The power connector of a servo motor stands on a small square pedestal on top of the aluminium housing. Cables and screws pass from one into the other, and this part keeps coolant out of the joint.

The datum is the pedestal's vertical centre line.

- Housing: a flat band, 60 mm wide.
- Pedestal: a base 43 mm square with 5 mm corner radii. Under it a bare metal pad, 35 mm square with 2 mm corner radii, stands 0.8 mm proud. The pad must touch the housing's bare metal, because it is part of the earth path.
- All screws and the cable hole lie within the pad.
- Nothing may stick out beyond the base, where it could be torn.
- Oil mist, coolant, and a housing that may reach about 110 °C.
- 3,000 a year, one for each motor.

The metal pad sets the gap at 0.8 mm, whatever the screws' torque. A sheet of exactly 1 mm is therefore squeezed by 20%, and the pad still meets the housing. Ordinary sheet can be 0.2 mm thinner, which would leave no squeeze at all, so it must be ordered to ±0.1 mm: that gives 11 to 27%.

The gasket is a square frame, 41 mm outside with 4 mm corner radii, so it ends 1 mm inside the base. Its window is 35.6 mm square, which clears the pad by 0.3 mm a side and keeps rubber from being trapped under the earth contact. That leaves a sealing land 2.7 mm wide. Since every screw lies inside it, the frame has no holes and no leak path along a thread.

Rubber keeps its volume, so the land needs room to spread. At 0.8 mm thick it goes from 2.7 to 3.4 mm, in the 4.0 mm between the pad and the edge of the base, and at the corners from 3.0 to 3.7 mm in 4.4 mm of room. Sheet 1.1 mm thick spreads to 3.7 mm, and 4.1 mm at the corners, which still stays inside the base. A frame 42 mm outside would be too wide: its land would spread from 3.2 to 4.0 mm and fill all the room, and at the corners it would spread to 4.6 mm and stick out by about 0.2 mm.

Nitrile resists oil and coolant and is cheap to cut from sheet on a steel-rule die. Its weakness is heat: above about 100 °C it hardens early, so its life on a fully loaded motor has to be tested.

The part in OpenSCAD (millimetres):

```openscad
// Pedestal gasket.

$fn = 96;

GASKET_T = 1;
PEDESTAL_W = 43;
PAD_W = 35;
PAD_R = 2; // a bare pad under the floor bears on the housing, inside the gasket
SOCKET_PLATE_R = 4;
PEDESTAL_GASKET_W = PEDESTAL_W - 2; // leaves the squeezed rubber room to spread inside the base
PAD_WINDOW = PAD_W + 0.6;

module rounded_square(w, r) {
    offset(r = r)
        square(w - 2 * r, center = true);
}

linear_extrude(height = GASKET_T)
    difference() {
        rounded_square(PEDESTAL_GASKET_W, SOCKET_PLATE_R);
        rounded_square(PAD_WINDOW, PAD_R);
    }
```
